We need 480 folding propeller blades a year for rotors that turn clockwise seen from above. Two blades together lift 140 N at 4,000 rpm and may take 6 N m; the rotor may sweep 900 mm. Each blade turns on a brass bush whose axis is 29 mm from the rotor's. The bush is 8.5 mm high and 13 mm across, with a flange 26 mm across and 2 mm thick at mid-height. Shims 22 mm across bear on both faces of the root. The blade has to fold at least 90 degrees each way past the hub's middle block, which is 25 x 34 mm with 3 mm corners. It flies in rain and damp air.

At this number a mould pays, and it repeats the twist and weight that balance depends on. Glass-filled nylon is tough enough, and the bush is moulded in.

The tip is at 425 mm radius, and the twist falls from 20 degrees near the root to 6.5 at the tip, a pitch of about 300 mm. The blade weighs about 70 g, centred 0.18 m out, so at 419 rad/s it pulls 2.2 kN. Beside the bush about 125 mm² of nylon carries that, at 18 MPa. The bush's flange spreads the load and keeps the nylon round it from being one thick lump.

The root is 8.5 mm thick under the shims, then tapers to a flat neck of 26 x 6 mm. That neck lets the blade swing 102 degrees before it meets the block. Further out the section is cambered and up to 67 mm from edge to edge. The trailing edge is rounded and about 0.8 mm thick, so that the melt fills it.

CAD program (build123d, mm):

```python
"""Blade CW. The origin is the middle of the bush, 29 mm from the rotor's axis; x runs outward along the blade, z up."""

import math
from functools import cache
from build123d import *

PIVOT_R = 29
BLADE_ROOT_T, BLADE_ROOT_R, NECK_HALF = 8.5, 16, 13
NECK_T, BLADE_RIM_T, BLADE_SEAT_R = 6, 6.2, 12          # outside its washers, the root tapers down to a flat neck
BLADE_BUSH_D = 13
BUSH_FLANGE = (26, 2)
BLADE_ROWS = [(37, NECK_HALF - 1.5, 1.5 - NECK_HALF, NECK_T, 0, 0, 0, 4), (46, NECK_HALF, -NECK_HALF, NECK_T, 0, 0, 0, 4), (55, NECK_HALF + 0.5, -NECK_HALF - 0.5, 5.8, 2, 0, 0, 2),
              (68, 17, -16, 5.5, 9, 0.3, 0, 1), (85, 22, -23, 5.2, 17, 1, 0, 1), (108, 26, -32, 5, 20, 2, 0, 1), (135, 27, -36, 4.5, 19, 2.5, 0, 1), (170, 24, -33, 4.2, 15.5, 2.3, 0.5, 1),
              (220, 20, -27, 3.8, 12, 1.8, 1.5, 1), (290, 15, -23, 3.3, 9.5, 1.4, 4, 1), (350, 10, -22, 2.8, 8, 1.1, 7.5, 1), (395, 4, -22, 2.3, 7, 0.8, 10.5, 1), (425, -7, -22, 1.8, 6.5, 0.4, 13, 1)]
TRAILING_EDGE = 0.8                                     # rounded, so that the melt fills it
SIN = lambda degrees: math.sin(math.radians(degrees))
COS = lambda degrees: math.cos(math.radians(degrees))
TAN = lambda degrees: math.tan(math.radians(degrees))


def outline(points, plane=Plane.XY):
    """A sketch through points; a third number rounds that corner."""
    with BuildSketch(plane) as sketch:
        with BuildLine():
            Polyline([p[:2] for p in points], close=True)
        make_face()
        for x, y, radius in (p for p in points if len(p) > 2):
            fillet(sketch.vertices().sort_by_distance((x, y, 0))[0], radius)
    return sketch.sketch


def aerofoil(row, spin):
    """The blade's section at one radius: flat with round edges at the neck, cambered and thickest forward further out."""
    radius, lead, trail, thickness, twist, camber, droop, fullness = row
    skew, steps, edges = min(camber / 2, 0.5) if radius < 135 else 0.5, 10, []
    land = TRAILING_EDGE * skew
    for side in (1, -1):
        points, half = [], thickness / 2 - land
        for k in range(steps + 1):
            c, s = COS(180 * k / steps), SIN(180 * k / steps)
            y = (lead + trail) / 2 + (lead - trail) / 2 * c
            z = y * TAN(twist) + camber * (s * s - 0.6) - droop + side * (half * (1 - (1 - s) ** fullness) * (1 + skew * c) / (1 + 0.4 * skew * skew) + land * (0 < k < steps))
            points.append(Vector(radius - PIVOT_R, spin * y, z))
        rises = [side * (fullness * half * math.pi / steps * (1 + way * skew) + 2 * land) for way in (1, -1)]
        tangents = [Vector(0, -0.15 * spin, rises[0]), Vector(0, -0.15 * spin, -rises[1])]
        edges.append(Edge.make_spline(points, tangents, parameters=list(range(steps + 1)), scale=False))
    return Wire(edges)


@cache
def blade_body(spin):
    return Solid.make_loft([aerofoil(row, spin) for row in BLADE_ROWS])


def blade_root():
    r, h, rim = BLADE_ROOT_R, BLADE_ROOT_T / 2, BLADE_RIM_T / 2
    with BuildPart() as root:
        revolve(outline([(0, -h), (BLADE_SEAT_R, -h), (r - 0.2, -rim, 1), (r, -0.3), (r - 0.2, rim, 1), (BLADE_SEAT_R, h), (0, h)], Plane.XZ), Axis.Z)
    return root.part


def bush_body():
    with BuildPart() as body:
        Cylinder(BLADE_BUSH_D / 2, BLADE_ROOT_T)
        Cylinder(BUSH_FLANGE[0] / 2, BUSH_FLANGE[1])
    return body.part


spin = -1

root, bush = blade_root(), bush_body()
with BuildPart() as blade:
    add(root)
    add(blade_body(spin))
    add(bush, mode=Mode.SUBTRACT)

result = blade.part
```
